Unused RJ45 ports collect dust for months, so each new jack ships with a cover that is pulled off by fingernail and can be put back.

- The jack's face is 14.5 mm wide and 16 mm high; heights below are from its middle.
- The port is 11.9 mm wide, from −4.15 to +2.7 mm. A slot for the plug's latch continues below it to −7.3 mm.
- A spring stands in from each side wall, with its crest 5 mm deep and 5.70 mm from the centre line. It is made to press on a plug 11.68 mm wide.
- Eight delicate contacts hang in the port within 3.9 mm of the centre line, from 3.1 mm deep. They must not be touched.
- No load beyond the pull of a nail.
- Dry rooms, −20 to +70 °C; V-0 plastic.
- 500,000 a year, at the lowest cost that works.

Nothing here carries load, so the cover is a single PC-ABS V0 moulding with no slides.

The plate is 13.6 mm wide and runs from −7.4 to +5.1 mm, which covers the port and the latch slot below it. It is 1.8 mm thick in the middle and, beside a flat band 6.4 mm wide, thins to 1 mm at the top and bottom edges.

Two legs go into the port along its sides. Their outer faces are 11.68 mm apart, as on a plug, so each side spring is pushed back by 5.84 − 5.70 = 0.14 mm and grips. The legs are 6 mm long, 1 mm past the springs' crests, and have 0.4 mm chamfers to lead in. At 1.1 mm wide they stay more than 0.8 mm away from the contacts' zone.

A nail pocket, 0.65 mm deep, is sunk behind the top and the bottom edge, so the cover can be pulled from either end. The lower pocket leaves a small gap into the latch slot.

The model, in CadQuery:

```python
"""Dust cover."""

from math import radians, tan
import cadquery as cq

draft = 0.6
slope = tan(radians(draft))
gap = 0.1
port_top = 2.7
port_floor = -4.15
plug_w = 11.68
cover_w, cover_top, cover_bottom, cover_t, cover_rim, cover_band = 13.6, 5.1, -7.4, 1.8, 1, 6.4
nail_w, nail_h, nail_depth = 5, 1.8, 0.65
cover_leg = 6
leaf_crest = 5

cover = (
    cq.Workplane("YZ")
    .polyline([
        (0, cover_top), (0, cover_bottom), (-cover_rim, cover_bottom), (-cover_t, cover_bottom + 2.2),
        (-cover_t, cover_top - 2.2), (-cover_rim, cover_top),
    ])
    .close()
    .extrude(cover_w / 2, both=True)
)
cover = cover.edges("|X and (<Z or >Z)").edges("<Y").fillet(0.3)
cover = cover.edges("|X and <Y").fillet(7)
cover = cover.faces("<X or >X").edges("not >Y").fillet(0.25)

# flat band, with a nail grip behind each end
x = cover_band / 2
band = (
    cq.Workplane("XY", origin=(0, 0, cover_bottom))
    .polyline([(-x - 1.2, -0.5), (-x, -cover_t), (x, -cover_t), (x + 1.2, -0.5)])
    .close()
    .extrude(cover_top - cover_bottom)
    .edges("|Z and <Y")
    .fillet(1)
)
x = nail_w / 2
grip = (
    cq.Workplane("XY", origin=(0, 0, cover_bottom))
    .polyline([(-x - 0.3, 0), (-x, -nail_depth), (x, -nail_depth), (x + 0.3, 0)])
    .close()
    .extrude(nail_h)
)
cover = cover.union(band).cut(grip).cut(grip.translate((0, 0, cover_top - cover_bottom - nail_h)))

# legs as wide as a plug, which the shield springs grip
leg_w = 1.1
leg_h = port_top - port_floor - 2 * gap
grow = 2 * leaf_crest * slope  # the leg has its own size at leaf_crest along the way
leg = (
    cq.Workplane("ZX")
    .center((port_top + port_floor) / 2, (plug_w - leg_w) / 2)
    .rect(leg_h + grow, leg_w + grow)
    .extrude(cover_leg, taper=draft)
)
cover = cover.union(leg).union(leg.mirror("YZ"))
cover = cover.edges(">Y").edges("<X or >X").chamfer(0.4)

result = cover
```
